This part holds a motor at the tip of a drone's arm. We need 6,000 a year.

Datum: the motor's axis and the arm's top face. The arm runs toward -x: two bars, 9.9 mm wide and 10 mm high, centred at y ±5 and ending at x -22. Fasteners from above, at x -27 and -47 in both bars, grip 3 mm through 7 mm holes.

The motor's base is 25.6 mm across, with four M3 threads, 3.5 mm deep, on a 16 x 19 mm cross at 45 degrees to the arm, the 19 mm pair at -x +y and +x -y, as in the guard. Its shaft ends 1.7 mm below. A 27.9 mm bell turns 4 mm up. The leads leave under the arm, with an 11.4 x 5.4 mm plug.

M3 x 8 screws also clamp a guard from below: a 2.5 mm floor, its top 9 mm under the datum, in a recess 32.9 mm across. A light strip lies along the bars' sides inward of x -38.5, 3.2 to 6.8 mm down.

Thrust: 6 N upward.

The mount is a cup for the motor with a tongue that lies on both bars. Glass-filled nylon makes it stiff, and moulding forms it in one piece.

- **Cup:** 33 mm across at the top, tapering by 1 degree a side to enter the guard. Its 1.7 mm wall leaves about 0.75 mm round the bell.
- **Floor:** 2.5 mm. With the guard's 2.5 mm, the screws reach 8 - 5 = 3 mm into the motor's 3.5 mm threads. A 7 mm opening clears the shaft.
- **Tongue:** 3 mm thick for the fasteners and 24 mm wide. At the outer pair the moment is 6 x 27 = 162 N mm. The (24 - 14) mm left beside the holes alone would see 11 MPa, and the skirts help to carry it.
- **Skirts:** they embrace the bars, 20.2 mm over 19.9 mm, and stop the mount swinging. They taper out toward the body; at their full 6 mm depth they would hit the light strip.
- **Window:** 12.6 mm wide and 8.5 mm high, under the tongue. The plug passes it, so a motor is changed without soldering.

CAD program (FreeCAD, mm):

```python
"""Motor mount. A cup for the motor, and a tongue toward -x that lies on both beams between two tapering skirts.
z = 0 is the cup's underside, 9 mm below the arm's top face."""

import math
import FreeCAD as App
import Part
from FreeCAD import Vector

DRAFT, CUP_DRAFT = 0.5, 1  # degrees
SLOPE = math.tan(math.radians(DRAFT))
CUP_SLOPE = math.tan(math.radians(CUP_DRAFT))
GRID = 10
LEAD_IN = 0.4
SHEET, PANEL_HOLE = 3, 7  # the tongue's thickness, and the fasteners' holes in it
HEAD_H = 2
DIAGONAL = 305
ARM = DIAGONAL / 2
FIRST_HOLE = 35.5
TIP_LOCKS = (FIRST_HOLE + 7 * GRID, FIRST_HOLE + 9 * GRID)
ROWS = (-GRID / 2, GRID / 2)
Z_LOWER = HEAD_H
Z_BEAM = Z_LOWER + SHEET + GRID / 2
Z_UPPER = Z_BEAM + GRID / 2
Z_BAY = Z_UPPER + SHEET
Z_MOUNT = 6
CUP_D, CUP_WALL, FLOOR_T = 33, 1.7, 2.5
MOUNT_H = Z_BAY - Z_MOUNT
TONGUE_W, TONGUE_L, TONGUE_R = 24, 52.5, 5
SKIRT_T, SKIRT_L, SKIRT_DROP = 1.9, 44, 6
LEAD_GAP, LEAD_GAP_FROM = 8, 11  # the motor's leads leave under the tongue
WINDOW_W, WINDOW_H = 12.6, 8.5  # their plug passes, so that a motor is changed without soldering
EJECTORS, EJECTOR_D, EJECTOR_DEPTH = [(-20, -6), (-20, 6)], 4, 0.2
SHAFT_OPENING = 7
M3_CLEAR = 3.4
MOTOR_TURN = 45  # the leads leave between two screws
MOTOR_HOLES = [(8, 0), (-8, 0), (0, 9.5), (0, -9.5)]  # M3 on the 16 x 19 cross


def motor_holes():
    """The motor's screws, in the frame of its mount and guard."""
    turn = App.Rotation(Vector(0, 0, 1), MOTOR_TURN)
    return [turn.multVec(Vector(x, y, 0)) for x, y in MOTOR_HOLES]


def cup_room():
    """What the mould's core leaves in a mount: the room for the motor, and the seats of two ejector pins."""
    top = CUP_D / 2 - CUP_WALL
    bottom = top - (MOUNT_H - FLOOR_T) * CUP_SLOPE
    room = Part.makeCone(bottom, top, MOUNT_H - LEAD_IN - FLOOR_T, Vector(0, 0, FLOOR_T))
    floor_edge = [e for e in room.Edges if abs(e.CenterOfMass.z - FLOOR_T) < 1e-4]
    room = room.makeFillet(CUP_WALL / 2, floor_edge)
    lead_in = Part.makeCone(top, top + LEAD_IN, LEAD_IN, Vector(0, 0, MOUNT_H - LEAD_IN))
    seats = [Part.makeCylinder(EJECTOR_D / 2, EJECTOR_DEPTH, Vector(x, y, MOUNT_H - EJECTOR_DEPTH)) for x, y in EJECTORS]
    return room.multiFuse([lead_in] + seats)


def tongue_outline(z):
    """The tongue's drafted outline at height z, round at the tip."""
    inset = (MOUNT_H - z) * SLOPE
    tip, side, r = -TONGUE_L + inset, TONGUE_W / 2 - inset, TONGUE_R - inset
    k = r * (1 - math.sqrt(0.5))
    a, b = Vector(TONGUE_R, -side, z), Vector(TONGUE_R, side, z)
    c, d = Vector(tip + r, side, z), Vector(tip, side - r, z)
    e, f = Vector(tip, r - side, z), Vector(tip + r, -side, z)
    return Part.Wire([
        Part.LineSegment(a, b).toShape(),
        Part.LineSegment(b, c).toShape(),
        Part.Arc(c, Vector(tip + k, side - k, z), d).toShape(),
        Part.LineSegment(d, e).toShape(),
        Part.Arc(e, Vector(tip + k, k - side, z), f).toShape(),
        Part.LineSegment(f, a).toShape(),
    ])


def rectangle(length, width, z):
    """A rectangle centred on the z axis."""
    x, y = length / 2, width / 2
    return Part.makePolygon([Vector(-x, -y, z), Vector(x, -y, z), Vector(x, y, z), Vector(-x, y, z), Vector(-x, -y, z)])


under, room = MOUNT_H - SHEET, cup_room()

# tongue and skirts
profile = [(0, MOUNT_H), (-TONGUE_L, MOUNT_H), (-TONGUE_L, under), (-SKIRT_L, under), (-CUP_D / 3, under - SKIRT_DROP), (0, under - SKIRT_DROP)]
side_view = Part.makePolygon([Vector(x, -TONGUE_W, z) for x, z in profile + profile[:1]])
mount = Part.Face(side_view).extrude(Vector(0, 2 * TONGUE_W, 0))
mount = mount.common(Part.makeLoft([tongue_outline(MOUNT_H), tongue_outline(0)], True, True))
gap_w, spread = TONGUE_W - 2 * SKIRT_T, 2 * under * SLOPE
mount = mount.cut(Part.makeLoft([rectangle(3 * TONGUE_L, gap_w, under), rectangle(3 * TONGUE_L + spread, gap_w + spread, 0)], True, True))

# cup
cup = Part.makeCone(CUP_D / 2 - MOUNT_H * CUP_SLOPE, CUP_D / 2, MOUNT_H)
cup = cup.makeChamfer(2 * LEAD_IN, [e for e in cup.Edges if abs(e.CenterOfMass.z) < 1e-4])
mount = mount.fuse(cup).removeSplitter()
mount = mount.cut(room)

# window for the leads, drawn along y and turned upright
inset = WINDOW_H * SLOPE
x_min, x_max = -LEAD_GAP_FROM - LEAD_GAP, -LEAD_GAP_FROM
window = Part.makeWedge(
    x_min, 0, -WINDOW_W / 2, -WINDOW_W / 2 + inset, x_min + inset,
    x_max, WINDOW_H, WINDOW_W / 2, WINDOW_W / 2 - inset, x_max - inset,
)
window.rotate(Vector(0, 0, 0), Vector(1, 0, 0), 90)
mount = mount.cut(window)

holes = [Part.makeCylinder(PANEL_HOLE / 2, MOUNT_H, Vector(r - ARM, row, 0)) for r in TIP_LOCKS for row in ROWS]
holes += [Part.makeCylinder(M3_CLEAR / 2, MOUNT_H, p) for p in motor_holes()]
holes.append(Part.makeCylinder(SHAFT_OPENING / 2, MOUNT_H))
for hole in holes:
    mount = mount.cut(hole)

result = mount.removeSplitter()
Part.show(result)
```
